Three RF conductors meet at one node of a 1,500 W, 13.56 MHz matching network, and this part joins them. Origin: the centre of the input rod's end face; x right, y to the rear, z up, in mm.
- Input rod: end face looks forward, M6 thread. It is soldered to a connector pin and must not be pulled or pushed along y.
- Load capacitor: terminal face at x 33, looking left; M6 thread at y -13, z 0.
- Coil: underside of its terminal at z -12; M4 screw from below at x -35.75, y -111.
- Current up to 35.4 A to the coil and much the same into the capacitor; 5.5 A from the rod.
- Another capacitor's terminal screw, at up to 4,000 V peak before the interlock trips, ends at x -18.5, y -79, z 0. Keep 7 mm away.
- Air at up to 45 °C. 400 a year.

The three joints face three ways, so the strap is a flat run with two upright tabs. I laser-cut it from 1 mm copper and bend it. At 13.56 MHz the current stays within 66/√13,560,000 = 0.018 mm of the surface, so width helps and thickness does not. The strap is 20 mm wide and silver-plated.

The flat run lies directly under the coil's terminal, 12 mm below the rod's axis. Its long leg ends at x -25.75, which keeps it 7.25 mm to the left of the high-voltage screw. Free corners have a 5 mm radius and the edges are tumbled, since sharp copper starts corona.

The rod needs care, because its solder joint would carry any misfit. The capacitor's tab therefore has a slot, 6.6 mm high and 8.1 mm long, which gives 2.1 mm of adjustment along y on the M6 screw. The rod's hole is round, 6.6 mm.

The coil's hole is a slot too, 4.5 mm wide and 6 mm long along y, which gives 2 mm on the M4 screw. A round 4.5 mm hole would let the strap move only 0.5 mm in all there, and the rod could still be strained. The fitter tightens the rod's screw first and the two slotted joints last, so the strap settles against the rod without straining it.

The model, in CadQuery:

```python
"""Input strap. The centre of the rod's end face, the brief's datum, is at x 72, y 181, z 53 here; the axes point the same way."""

import cadquery as cq

CLEAR = {3: 3.4, 4: 4.5, 6: 6.6}
W = 204
T = 2
WALL_X, WALL_T = 201, 8
WALL_RF = WALL_X - WALL_T / 2
JACK_X = 72
ROD_L = 21
AXIS_Z = 53
LOAD_Y = 168
TUNE_X = 151
CAP_L = 92
TUBE_WALL = 1
COIL_R = 22
COIL_PITCH = 13
COIL_TURNS = 8.75
COIL_Y = 37
COIL_Z = 64
LEAD = 33
STRAP_T, STRAP_W = 1, 20
COIL_X = TUNE_X - TUBE_WALL
COLD_END = (COIL_X - COIL_PITCH * COIL_TURNS, COIL_Y + LEAD)  # x, y
STRAP_Z = COIL_Z - COIL_R - TUBE_WALL - STRAP_T
ROD_Y = W - T - ROD_L


def folded(plane, start, end, z, top, t, width):
    """A strip of sheet with a square bend."""
    return (
        plane.moveTo(start, z)
        .lineTo(end - 2 * t, z)
        .tangentArcPoint((end, z + 2 * t), relative=False)
        .lineTo(end, top)
        .lineTo(end - t, top)
        .lineTo(end - t, z + 2 * t)
        .tangentArcPoint((end - 2 * t, z + t), relative=False)
        .lineTo(start, z + t)
        .close()
        .extrude(width)
    )


top, cap_x = AXIS_Z + STRAP_W / 2, WALL_RF - CAP_L
x, y, half = COLD_END[0], COLD_END[1] - 7, STRAP_W / 2

strap = (
    cq.Workplane("XY", origin=(0, 0, STRAP_Z))
    .polyline([(x - half, y), (x + half, y), (x + half, LOAD_Y - half), (JACK_X, LOAD_Y - half),
               (JACK_X, LOAD_Y + half), (x - half, LOAD_Y + half)])
    .close()
    .extrude(STRAP_T)
    .edges("|Z")
    .filter(lambda e: e.Center().x < JACK_X - 1)
    .fillet(5)
)
cap_leg = folded(cq.Workplane("XZ", origin=(0, LOAD_Y + half, 0)), JACK_X, cap_x, STRAP_Z, top, STRAP_T, STRAP_W)
rod_leg = folded(cq.Workplane("YZ", origin=(JACK_X - half, 0, 0)), LOAD_Y, ROD_Y, STRAP_Z, top, STRAP_T, STRAP_W)
strap = (
    strap.union(cap_leg)
    .union(rod_leg)
    .faces(">Z")
    .edges()
    .filter(lambda e: abs(e.Length() - STRAP_T) < 0.01)
    .fillet(5)
)

# the slots for the coil's and the capacitor's screws run along y; the rod's screw is tightened before them
lug_slot = cq.Workplane("XY", origin=(*COLD_END, STRAP_Z)).slot2D(1.5 + CLEAR[4], CLEAR[4], 90).extrude(STRAP_T)
rod_hole = cq.Workplane("XZ", origin=(JACK_X, ROD_Y, AXIS_Z)).circle(CLEAR[6] / 2).extrude(STRAP_T)
cap_slot = (
    cq.Workplane("YZ", origin=(cap_x - STRAP_T, LOAD_Y, AXIS_Z))
    .slot2D(1.5 + CLEAR[6], CLEAR[6])
    .extrude(STRAP_T)
)

result = strap.cut(lug_slot).cut(rod_hole).cut(cap_slot)
```
